This cover closes an opening in the underside of a hanging robot's cast body and carries a battery board, which must come down with it. All positions are from the opening's centre, x along its length.

- Opening 104 x 58 mm, in a seal rebate 116 x 70 mm; four M4 threads on 127 x 48 mm.
- The casting's flat floor is a disc of 173 mm diameter centred at (0, -20). A cable socket 34 mm across stands at (0, -66).
- The board is 80 x 50 mm with 3.2 mm holes on 72 x 42 mm. It sits inside and must pass the opening.
- An earth wire with an M5 ring terminal, 10 mm across, ends on the inner face.
- The cover presses a soft foam seal; splashes come from outside, IP54.
- 300 a year.

A flat plate does all of this, so I cut it by laser from 5052 sheet and drill it in a jig. At 4.76 mm it presses the foam without help between screws 127 mm apart.

The outline is 138 x 78 mm, which covers the rebate with 11 mm to spare at the ends and 4 mm at the sides. Square corners would reach 91 mm from the floor's centre and overhang its 86.5 mm flat. A 12 mm radius brings them back to 86 mm.

The board's four holes, 4.2 mm, take clinched blind standoffs, so no water follows a thread inside. I shift the board 9 mm to one side. It still clears the opening by 3 mm at that end, and leaves room at (42, 8) for a 5 mm hole with a pressed earth stud. Four 4.5 mm holes take the cover's screws.

CAD program (CadQuery, mm):

```python
"""Service plate."""

import cadquery as cq

PLATE_T = 4.76
BOARD_HOLES = (72, 42)
SERVICE_PLATE = (138, 78, 12)
SERVICE_SCREWS = (127, 48)
BOARD_X = -9
SERVICE_STUD = (42, 8)
CLEAR = {3: 3.4, 4: 4.5, 5: 5.5, 6: 6.6, 8: 9}


def corners(w, h):
    return [(x * w / 2, y * h / 2) for x, y in ((1, 1), (-1, 1), (-1, -1), (1, -1))]


STANDOFF_D = 4.2
STANDOFFS = [(BOARD_X + x, y) for x, y in corners(*BOARD_HOLES)]
EARTH_STUD_D = 5
thickness = PLATE_T
length, width, radius = SERVICE_PLATE
holes = [(CLEAR[4], corners(*SERVICE_SCREWS)), (STANDOFF_D, STANDOFFS), (EARTH_STUD_D, [SERVICE_STUD])]

result = (
    cq.Workplane("XY")
    .box(length, width, thickness, centered=(True, True, False))
    .edges("|Z")
    .fillet(radius)
)
for d, places in holes:
    result = (
        result.faces(">Z")
        .workplane(origin=(0, 0, thickness))
        .pushPoints(places)
        .hole(d)
    )
```
